The last gear of a servo turns the horn and the angle sensor. Heights z are from the case floor; its axis is the datum; mm.

- Driving pinion, nylon: 9 teeth, module 0.2, 22.5°, shift +0.4, tip radius 1.17, root 0.69, 3.9 toward +x, z 13.6 to 16.25. Put a tooth on +x.
- Gear below ends at z 13.7; a neighbouring wheel at z 13.6.
- Sensor shaft 0.8, tip z 16.2; flat 0.2 from the axis on +x over the last 1.5. No lost motion.
- Cover: free radius 3.3, roof z 16.95, bore 3.13 to z 17.7. Lugs hang to z 16.35 from radius 2.1 outward, faces at ±65° from +x; stop at ±100° from mid-travel.
- Horn: 21 round serrations, 3.0 over 2.7, z 17.75 to 19.95; screw 1.2, entering 2.4.

Loads: 9.1 mN m, and 2.3 N sideways at z 20.2. Greased, dry; 200,000 yearly.

One piece has to be wheel, bearing journal, stop and spline. I mould it in acetal: it slides well in the cover and runs on a nylon pinion.

The centres give 39 − 9 = 30 teeth. The face is 2.3 mm, since the tooth force is 9.1 / 3.0 = 3.0 N. Above the wheel, a 3.8 mm shoulder stops 0.2 mm under the roof and takes a pull on the horn; the journal is 3.05 mm.

A 30° stop tab fills two tooth gaps opposite the pinion at mid-travel. It meets the lugs at exactly 100° each way.

The sensor bore starts free at 0.82 mm, so the gear can be turned to find the flat. It then tightens to a 0.76 mm D that leaves no play. A ring groove 1.3 mm deep cores the thick hub from below. Three ribs cross it and carry the gates in sunk wells. The horn screw gets a 0.95 mm pilot, 3 mm deep.

The part in build123d (millimetres):

```python
"""Output gear. Its underside lies on z = 0 here, which is z 13.8 from the case floor."""

import math
from build123d import *

INSIDE_R = 0.2
WALL = 0.6
LEAD_IN = 0.1
TURRET_Z = 17.55
TURRET_ROOF_Z = TURRET_Z - WALL
STAGES = [(0.15, 9, 41), (0.15, 10, 42), (0.2, 9, 30), (0.2, 9, 30)]
TOOTH_FORMS = [(20, 0.45, 0.97, 1.3), (20, 0.45, 1, 1.45), (22.5, 0.3, 1, 1.17), (22.5, 0.4, 0.95, 1.25)]
TIP_CLEARANCE, ROOT_ROUND, BACKLASH = 0.2, 0.42, 0.15  # in modules
FLANK_SHARES = (0, 0.15, 0.3, 0.65, 1)  # the ends and middles of a flank's two arcs, as shares of its height
END_PLAY = 0.1  # how far the free bore runs past the start of the shaft's flat
GATES = 3
GATE_WELL_D = 0.9
GATE_WELL_DEPTH = 0.3
SHAFT_PRESS, SLIP = 0.04, 0.02  # on the diameter; a press fit stays tight over the whole band of its bore
OUTPUT_Z, OUTPUT_FACE, OUTPUT_TIP_Z = 13.8, 2.3, 19.95
THRUST_D = 3.8
THRUST_PLAY = 0.2
JOURNAL_D = 3.05
CORING_D, CORING_W, CORING_DEPTH = 2.1, 1, 1.3
GATE_RIB_R, GATE_RIB_W = (CORING_D + CORING_W) / 2, 0.6
SPLINE_D, SPLINE_ROOT_D, SPLINE_TEETH, SPLINE_L, SPLINE_CHAMFER = 3, 2.7, 21, 2.2, 0.15
SPLINE_CREST = 0.33  # half the width of a tooth's round crest, in pitches
HORN_PILOT_D, HORN_PILOT_DEPTH = 0.95, 3  # for the horn screw
STOP_TAB_R = 3.2
STOP_TAB_ANGLE = 30
POT_SHAFT_D = 0.8
POT_SHAFT_FLAT = 0.2
POT_FLAT_L = 1.5
POT_SHAFT_TIP_Z = 16.2
UP = (Align.CENTER, Align.CENTER, Align.MIN)
DOWN = (Align.CENTER, Align.CENTER, Align.MAX)


def level(z):
    return Plane.XY.offset(z)


def edges_at(builder, z):
    """The edges that lie flat at that height."""
    return builder.edges().filter_by(Plane.XY).filter_by_position(Axis.Z, z - 0.01, z + 0.01)


def polar(radius, angle):
    return radius * math.cos(angle), radius * math.sin(angle)


def involute_outline(module, count, pressure_angle, shift, addendum, dedendum, thinning=0, turn=0):
    """A spur gear with round roots and a tooth on +x, turned by so many pitches. Each flank follows the involute in arcs, as the wire cuts its mould."""
    alpha = math.radians(pressure_angle)
    pitch_r = module * count / 2
    base_r = pitch_r * math.cos(alpha)
    tip_r, root_r = pitch_r + module * (addendum + shift), pitch_r - module * (dedendum - shift)
    foot_r = root_r + module * ROOT_ROUND
    start_r = max(base_r, foot_r)

    def half_angle(r):
        phi = math.acos(min(1, base_r / r))
        return (math.pi / 2 + 2 * shift * math.tan(alpha) - thinning) / count + math.tan(alpha) - alpha - math.tan(phi) + phi

    radii = [start_r + (tip_r - start_r) * share for share in FLANK_SHARES]
    step = 2 * math.pi / count
    with BuildLine(mode=Mode.PRIVATE) as tooth:
        for side in (-1, 1):
            flank = [polar(r, side * half_angle(r)) for r in radii]
            ThreePointArc(flank[:3])
            ThreePointArc(flank[2:])
            if foot_r < base_r:
                Line(polar(foot_r, side * half_angle(foot_r)), flank[0])
        ThreePointArc(polar(tip_r, -half_angle(tip_r)), (tip_r, 0), polar(tip_r, half_angle(tip_r)))
        ThreePointArc(polar(foot_r, half_angle(foot_r)), polar(root_r, step / 2), polar(foot_r, step - half_angle(foot_r)))
    with BuildSketch(mode=Mode.PRIVATE) as gear:
        make_face([edge.rotate(Axis.Z, (k + turn) * 360 / count) for k in range(count) for edge in tooth.edges()])
    return gear.sketch


def wheel_outline(stage):
    (module, _, count), (pressure_angle, shift, pinion_addendum, addendum) = STAGES[stage], TOOTH_FORMS[stage]
    return involute_outline(module, count, pressure_angle, -shift, addendum, pinion_addendum + TIP_CLEARANCE, thinning=BACKLASH)


def spline_outline(play=0):
    """The 21-tooth serration that the output and the horns share."""
    tip_r, root_r, step = (SPLINE_D + play) / 2, (SPLINE_ROOT_D + play) / 2, 2 * math.pi / SPLINE_TEETH
    flank_r = root_r + (tip_r - root_r) * (1 - 2 * SPLINE_CREST)
    with BuildSketch(mode=Mode.PRIVATE) as spline:
        with BuildLine():
            for k in range(SPLINE_TEETH):
                ThreePointArc(polar(flank_r, (k - SPLINE_CREST) * step), polar(tip_r, k * step), polar(flank_r, (k + SPLINE_CREST) * step))
                ThreePointArc(polar(flank_r, (k + SPLINE_CREST) * step), polar(root_r, (k + 0.5) * step), polar(flank_r, (k + 1 - SPLINE_CREST) * step))
        make_face()
    return spline.sketch


def sector(inner_r, outer_r, start, sweep):
    with BuildSketch(mode=Mode.PRIVATE) as ring:
        with BuildLine():
            outer = CenterArc((0, 0), outer_r, start, sweep)
            inner = CenterArc((0, 0), inner_r, start, sweep)
            Line(outer @ 0, inner @ 0)
            Line(outer @ 1, inner @ 1)
        make_face()
    return ring.sketch


def d_outline(radius, flat):
    """A circle with a flat toward +x."""
    with BuildSketch(mode=Mode.PRIVATE) as outline:
        Circle(radius)
        with Locations((flat + radius, 0)):
            Rectangle(2 * radius, 2 * radius, mode=Mode.SUBTRACT)
    return outline.sketch


length, thrust_z = OUTPUT_TIP_Z - OUTPUT_Z, TURRET_ROOF_Z - THRUST_PLAY - OUTPUT_Z
with BuildPart() as gear:
    with BuildSketch(level(length - SPLINE_L)):
        add(spline_outline())
    extrude(amount=SPLINE_L)
    with Locations((0, 0, length)):
        Cone(SPLINE_D / 2 - SPLINE_CHAMFER + SPLINE_L, SPLINE_D / 2 - SPLINE_CHAMFER, SPLINE_L, align=DOWN, mode=Mode.INTERSECT)
    Cylinder(JOURNAL_D / 2, length - SPLINE_L, align=UP)
    Cylinder(THRUST_D / 2, thrust_z, align=UP)
    extrude(wheel_outline(3), OUTPUT_FACE)
    fillet(edges_at(gear, OUTPUT_FACE).sort_by(SortBy.LENGTH)[-1], INSIDE_R)
    # The stop tab fills the two gaps that lie farthest from the pinion
    extrude(sector(SPLINE_D / 2, STOP_TAB_R, 180 - STOP_TAB_ANGLE / 2, STOP_TAB_ANGLE), thrust_z)
    with Locations((0, 0, length)):
        CounterSinkHole(HORN_PILOT_D / 2, HORN_PILOT_D / 2 + SPLINE_CHAMFER, HORN_PILOT_DEPTH, 90)

    # The wheel is cored from below, round the bore for the potentiometer shaft
    with BuildSketch() as pockets:
        Circle(CORING_D / 2 + CORING_W)
        Circle(CORING_D / 2, mode=Mode.SUBTRACT)
        with PolarLocations(GATE_RIB_R, GATES):
            Rectangle(2 * CORING_W, GATE_RIB_W, mode=Mode.SUBTRACT)
        fillet(pockets.vertices(), GATE_RIB_W / 2)
    extrude(amount=CORING_DEPTH, mode=Mode.SUBTRACT)
    fillet(edges_at(gear, CORING_DEPTH), INSIDE_R)
    # The ribs between the pockets carry the gates, in wells that keep the scars off the neighbouring wheel below
    with PolarLocations(GATE_RIB_R, GATES):
        Cylinder(GATE_WELL_D / 2, GATE_WELL_DEPTH, align=UP, mode=Mode.SUBTRACT)
    # The bore starts round and free, so that the gear can be turned to find the flat, and ends as a tight D whose floor
    # sits on the shaft's tip; it grips round and flat alike, and leaves no lost motion
    pilot_r, bore_r, floor_z = (POT_SHAFT_D + SLIP) / 2, (POT_SHAFT_D - SHAFT_PRESS) / 2, POT_SHAFT_TIP_Z - OUTPUT_Z
    Cylinder(pilot_r, floor_z - POT_FLAT_L + END_PLAY, align=UP, mode=Mode.SUBTRACT)
    Cone(pilot_r + LEAD_IN, pilot_r, LEAD_IN, align=UP, mode=Mode.SUBTRACT)
    extrude(d_outline(bore_r, POT_SHAFT_FLAT - SHAFT_PRESS / 2), floor_z, mode=Mode.SUBTRACT)

result = gear.part
```
